We need the U-shaped tube that carries boiling R-134a through a refrigerator's finned evaporator. Each coil takes four, so 400,000 a year.

Measure from the middle of the fin block, along the tubes. Aluminium fins fill 255 mm to each side, and a 1 mm end plate stands from 260 to 261 mm at both ends. Holes in fins and plates are 7.9 mm, in pairs 30 mm apart. The tube goes in from one side and must end up tight in every fin.

At the open end, each leg enters a socket with an 8.0 mm bore, which begins at 268 mm; the joint is brazed and needs 10 mm of overlap. At the closed end, stay within 295 mm, as a lead passes there.

Pressure reaches 1.2 MPa at standstill. The coil swings between −30 °C and defrost, always wet.

Heat has to pass from fin to refrigerant, and the ends have to braze, so I use soft copper tube. It is bent first, slid in, then expanded to 7.94 mm so that it grips the 7.9 mm holes.

With a 0.7 mm wall, the hoop stress is 1.2 × 7.94 / (2 × 0.7) = 6.8 MPa, so bending and brazing govern the wall, not pressure.

The 30 mm pitch fixes the bend at 15 mm centre-line radius, 1.9 diameters, which soft tube takes on a mandrel. The bend starts at 264 mm, 3 mm outside the end plate, so only straight tube lies in the holes. Its outside reaches 283 mm.

The legs end at 278 mm, 10 mm inside the sockets, with 7 mm of bare tube between plate and socket for the flame. One bend in place of a brazed elbow saves two joints per hairpin.

CAD program (FreeCAD, mm):

```python
"""Evaporator hairpin."""

import FreeCAD as App
import Part
from FreeCAD import Vector

TUBE_D = 7.94
TUBE_WALL = 0.7
TUBE_PITCH = 30
EVAPORATOR_FINS = (86, 6)
STUB = 18
EVAPORATOR_L = EVAPORATOR_FINS[0] * EVAPORATOR_FINS[1] / 2 + 2  # half, to the end plates

U_R = TUBE_PITCH / 2
low, high = -EVAPORATOR_L - 4 - U_R, EVAPORATOR_L + STUB


def disc(radius):
    circle = Part.Circle(Vector(0, -U_R, low + U_R), Vector(0, 0, 1), radius)
    return Part.Face(Part.Wire(circle.toShape()))


ring = disc(TUBE_D / 2).cut(disc(TUBE_D / 2 - TUBE_WALL)).Faces[0]

leg = ring.extrude(Vector(0, 0, high - low - U_R))
bend = ring.revolve(Vector(0, 0, low + U_R), Vector(1, 0, 0), 180)

result = leg.multiFuse([bend, leg.translated(Vector(0, TUBE_PITCH, 0))]).removeSplitter()
Part.show(result)
```
